Please close the open top of a chair's back post. The post is aluminium tube, 24 mm outside with a 21.2 bore, cut square, and the bore is free for more than 100 mm below the end. Take the tube's end face as datum.

A cloth backrest is slid on and off over this end, so nothing may reach beyond the tube's 24 mm outside. Hands rest on it, and it must keep rain out. It is pushed in on the assembly line without glue and has to stay in when the cloth drags over it. Tube bores vary a little. The chair lives outdoors in sun and frost. 100,000 are needed a year.

Soft LDPE, injection moulded, suits a push fit at this quantity: it bends on the way in and takes up the bore's scatter. It stays supple in frost, but plain LDPE turns brittle in the sun, so it is moulded in black, with about 2% of fine carbon black.

The head is 24 across, flush with the tube, and 2.5 thick, with a 1 mm rounded edge that lets cloth and hands slide over it. Below it a hollow shank, 16.4 across and 12 long, enters freely.

Three ring-shaped ribs do the gripping. They are 22 across, 0.4 a side over the bore, and only 0.8 wide at the tip, so they bend back on entry and resist being pulled out. The first starts 2.5 from the shank's end, which lets the plug find the bore before it has to be pushed.

The shank's wall and the roof are both about 1.2, so they cool evenly. The core has draft. The rings lie across the pull, so slides form them.

The model, in CadQuery:

```python
"""End plug."""

import cadquery as cq

TUBE_D = 24
SIDE_WALL = 1.4
TUBE_R = TUBE_D / 2
PLUG_HEAD, PLUG_EDGE = 2.5, 1
PLUG_SHANK, PLUG_SHANK_R, PLUG_WALL = 12, 8.2, 1.2
PLUG_DRAFT, PLUG_ROOT = 0.2, 0.4
RIB_GRIP, PLUG_NOSE = 0.4, 2.5  # the nose enters the bore freely, then the thin ribs bend back in it
RIB_COUNT, RIB_PITCH, RIB_LAND, RIB_LEAD, RIB_BACK = 3, 3, 0.8, 0.35, 0.1
tube_wall = SIDE_WALL

hollow, roof, rise = PLUG_SHANK_R - PLUG_WALL, PLUG_HEAD - PLUG_WALL, TUBE_R - tube_wall + RIB_GRIP - PLUG_SHANK_R

outline = [(0, roof), (hollow - PLUG_DRAFT, roof), (hollow, -PLUG_SHANK), (PLUG_SHANK_R, -PLUG_SHANK)]
for k in range(RIB_COUNT):
    y = PLUG_NOSE + k * RIB_PITCH - PLUG_SHANK
    outline += [
        (PLUG_SHANK_R, y),
        (PLUG_SHANK_R + rise, y + RIB_LEAD),
        (PLUG_SHANK_R + rise, y + RIB_LEAD + RIB_LAND),
        (PLUG_SHANK_R, y + RIB_LEAD + RIB_LAND + RIB_BACK),
    ]
outline += [(PLUG_SHANK_R, 0), (TUBE_R, 0), (TUBE_R, PLUG_HEAD), (0, PLUG_HEAD), (0, roof)]

# the roof corner, the rib roots and the corner under the head
roots = cq.selectors.BoxSelector(
    (hollow / 2, -PLUG_SHANK + RIB_LEAD, -1), (PLUG_SHANK_R + PLUG_ROOT, PLUG_HEAD, 1)
)
section = (
    cq.Sketch()
    .polygon(outline)
    .vertices(">X and >Y")
    .fillet(PLUG_EDGE)
    .reset()
    .vertices(roots)
    .fillet(PLUG_ROOT)
    .reset()
)

plug = cq.Workplane("XZ").placeSketch(section).revolve(360, (0, 0, 0), (0, 1, 0))

result = plug
```
